A medicine cabinet has a pair of doors, each a 2 mm aluminium panel with two ribs, and each needs a smooth outer skin that hides them; 400 are made a year. From the line where the doors meet and from mid-height, the panel spans 5.5 to 386 mm across and ±496 mm in height, and the ribs, 40 mm wide and 970 mm long, are centred at 40 and 313.5 mm with their faces 10 mm out from the panel's inner side. A handle's 10 mm feet stand on the first rib at ±64 mm; the skin must stay 1 mm short of the meeting line and within 392 mm of it, and the temperature varies by 20 K.

I form the skin from ABS sheet as a shallow tray, 388.5 × 1,000 mm with a 3 mm wall. Its rim reaches just past the panel's outer face, which hides the panel from the front. The sides have 3° of draft, the face's edge is rounded to 10 mm and the corners to 16 mm, so it leaves the tool and wipes clean.

ABS grows more than aluminium: 500 mm × 67 × 10⁻⁶ × 20 = 0.67 mm at each end. The rim therefore stands 1 mm clear of the panel all round. The tray's depth leaves 1 mm over the ribs for foam tape, which gives way as the skin moves; a rigid joint would bow it.

Two 10.5 mm holes let the handle's feet through to the rib, so a pull does not load the plastic.

The holes lie symmetrically about mid-height. The same skin, turned over, fits the other door, and one tool serves both.

The model, in CadQuery:

```python
"""Door skin."""

import math
import cadquery as cq

WALL = 3
DRAFT = 3
SKIN_Z = 360
SKIN_END = 390
SKIN_EDGE = 10
SKIN_R = 16
RIM_GAP = 0.3
DOOR_IN = 300
DOOR_OUT = 314
DOOR_TOP = 1360
DOOR_GAP = 1.5
TAPE_T = 1
DOOR_Z, DOOR_DEPTH = (SKIN_Z + DOOR_TOP) / 2, DOOR_OUT - DOOR_IN - TAPE_T
LATCH_AT = (254, -40)
HANDLE_Y = LATCH_AT[1]
HANDLE_HOLES = 128
HANDLE_D = 10
BOTH = (-1, 1)


def tan(degrees):
    return math.tan(math.radians(degrees))


def tub(u0, u1, v0, v1, r, z0, z1, edge, inset=0, past=0):
    """The drafted body of a formed cover with its rim at z0. With inset it is the room inside, which runs past the rim."""
    i = inset - past * tan(DRAFT)
    outline = cq.Sketch().rect(u1 - u0 - 2 * i, v1 - v0 - 2 * i).vertices().fillet(r - i).reset()
    return (
        cq.Workplane("XY", origin=((u0 + u1) / 2, (v0 + v1) / 2, z0 - past))
        .placeSketch(outline)
        .extrude(z1 - inset - z0 + past, taper=DRAFT)
        .faces(">Z")
        .edges()
        .fillet(edge - inset)
    )


def door_body(inset=0, past=0):
    """Drawn in (distance from the line where the doors meet, height from the door's middle), with the skin on the line's negative side, standing out along z. z = 0 lies 1 mm out from the panel's inner side."""
    half = DOOR_TOP - DOOR_Z
    return tub(-SKIN_END, -DOOR_GAP, -half, half, SKIN_R, RIM_GAP, DOOR_DEPTH, SKIN_EDGE, inset, past)


result = (
    door_body()
    .cut(door_body(WALL, 1))
    .faces(">Z")
    .workplane(origin=(HANDLE_Y, 0, DOOR_DEPTH))
    .pushPoints([(0, s * HANDLE_HOLES / 2) for s in BOTH])
    .hole(HANDLE_D + 0.5)
)
```
